Needed: 2,000 a year of the piece that keeps a boring head's setting screw from moving along its axis. It goes into a stepped bore in the body, whose floor is the datum: 24 mm across, threaded M25×1 from 1.6 to 8 mm above the floor. The screw's collar is 18 mm across and 2.5 mm thick, and its journal, in front, is 12.8 mm across. Between floor and collar a disc spring, 20 mm across, must be held at 1.1 mm high, where it gives 500 N. A dial turns 8.6 mm above the floor and must not touch. The collar rubs on this piece at every setting, and pushes outward with 7 kN if the operator forces the key against a stop. Tightening is from the front, before the dial goes on, with the journal already in place.

The spring's height must come right without adjustment, so the piece is a ring nut that screws in until its skirt seats on the floor. Its pocket is 3.6 mm deep, which is the 2.5 mm collar plus 1.1 mm of spring. Skirt and thrust face are ground together to hold that depth.

It is turned and threaded in one chucking from 42CrMo4, then drilled, and nitrided because the collar rubs on it.

- **Length:** 8 mm, which leaves 0.6 mm under the dial. The thread takes the front 4.8 mm, and the 23.6 mm skirt clears the bore.
- **Pocket:** 20.3 mm across, with a 0.7 mm lead-in that centres the spring as the ring goes down.
- **Plate:** 4.4 mm thick, with a 13 mm bore for the journal. Four holes, 2.2 mm across and 3 mm deep, take a pin socket. Through their circle 7 kN gives about 30 MPa in shear.

CAD program (OpenSCAD, mm):

```openscad
// Retainer.

$fn = 96;

RING_M = 25;
RING_L = 8;
RING_THREAD_L = 4.8;
RING_SKIRT_D = 23.6;
// for a pin socket
RING_PINS = 4;
RING_PIN_D = 2.2;
RING_PIN_L = 3;
RING_PIN_CIRCLE = 18.5;
COLLAR_L = 2.5;
SPRING_D = 20;
SPRING_FITTED = 1.1;
RING_POCKET_D = SPRING_D + 0.3;
RING_POCKET_L = COLLAR_L + SPRING_FITTED;
RING_LEAD_IN = 0.7;  // centres the disc spring as the retainer is screwed in
JOURNAL_D = 13;

eps = 0.01;

module ring() {
    skirt = RING_SKIRT_D / 2;
    crest = RING_M / 2;
    start = RING_L - RING_THREAD_L;

    difference() {
        rotate_extrude()
            polygon([
                [0, 0],
                [skirt, 0],
                [skirt, start - (crest - skirt)],
                [crest, start],
                [crest, RING_L],
                [0, RING_L]
            ]);

        // journal bore and spring pocket
        translate([0, 0, -eps]) {
            cylinder(d = JOURNAL_D, h = RING_L + 2 * eps);
            cylinder(d = RING_POCKET_D, h = RING_POCKET_L + eps);
            cylinder(r1 = RING_POCKET_D / 2 + RING_LEAD_IN + eps,
                     r2 = RING_POCKET_D / 2,
                     h = RING_LEAD_IN + eps);
        }

        // pin holes
        for (i = [0 : RING_PINS - 1])
            rotate([0, 0, i * 360 / RING_PINS])
                translate([RING_PIN_CIRCLE / 2, 0, RING_L - RING_PIN_L])
                    cylinder(d = RING_PIN_D, h = RING_PIN_L + eps);
    }
}

ring();
```
